- Turns the control shaft of a hydraulic pump, and must do so without play, since the shaft's angle sets the vehicle's speed.
- Shaft end: a square 13.9 mm across flats and about 9 mm long, above a round 20 mm shoulder. A tapped M6 hole in its end takes a 24 mm washer.
- In neutral the square's corners point along and across the lever.
- Swing: 15° each way. Torque needed: 45 N m.
- A linear actuator moves it: 500 N, 50 mm stroke, 6 mm pin, eye with a 10 mm slot. It pulls square to the lever in neutral, and its mount can be placed to suit.
- Oil, dust and vibration.
- One a year.

The arm's length follows from stroke and swing. Half the stroke is 25 mm, and 25/sin 15° = 97 mm is the most it can serve. At 95 mm the actuator gives 47.5 N m in the middle and 45.9 at 15°.

A loose square would leave dead travel. So the hub is slit 7 mm wide on the side away from the arm and closed by an M5 screw across two ears. With the square on its corner, that one screw draws all four flats onto the shaft. The far ear is tapped through 10.5 mm.

The plate is 9.53 mm S235, which enters the 10 mm slot with about 0.5 mm to spare. The arm is 22 mm wide; close to the hub it bends at about 50 MPa.

Outline, square and slit are laser cut. The 6 mm pin hole is reamed, and the screw hole drilled on edge. Zinc plating keeps off rust.

The model, in build123d:

```python
"""Swash lever. A screw across its slit draws all four flats onto the trunnion's square."""

from build123d import *

X = Vector(1, 0, 0)
CUT = Mode.SUBTRACT
PLATE_10 = 9.53
CLEAR = {3: 3.4, 4: 4.5, 5: 5.5, 6: 6.6, 8: 9, 10: 11, 12: 13.5}
LEVER = 95
TRUNNION_SQUARE, LEVER_SLIT, LEVER_EARS, PINCH_Y = 13.9, 7, 28, 16.5
ACTUATOR_PIN = 6


def rod(d, start, way, length, mode=Mode.ADD):
    add(Solid.make_cylinder(d / 2, length, Plane(start, z_dir=way)), mode=mode)


def bore(d, start, way, length):
    rod(d, start, way, length, CUT)


def make_swash_lever_blank():
    with BuildPart() as lever:
        with BuildSketch():
            Circle(17)
            with Locations((0, -LEVER / 2)):
                SlotCenterToCenter(LEVER, 22, rotation=90)
            Rectangle(LEVER_EARS, PINCH_Y + 7.5, align=(Align.CENTER, Align.MIN))
            Rectangle(TRUNNION_SQUARE + 0.1, TRUNNION_SQUARE + 0.1, rotation=45, mode=CUT)
            Rectangle(LEVER_SLIT, LEVER, align=(Align.CENTER, Align.MIN), mode=CUT)
            with Locations((0, -LEVER)):
                Circle(ACTUATOR_PIN / 2, mode=CUT)
        extrude(amount=PLATE_10)
    return lever.part


with BuildPart() as lever:
    add(make_swash_lever_blank())
    for way, d in ((X, CLEAR[5]), (-X, 5)):
        bore(d, (0, PINCH_Y, PLATE_10 / 2), way, LEVER_EARS)

result = lever.part
```
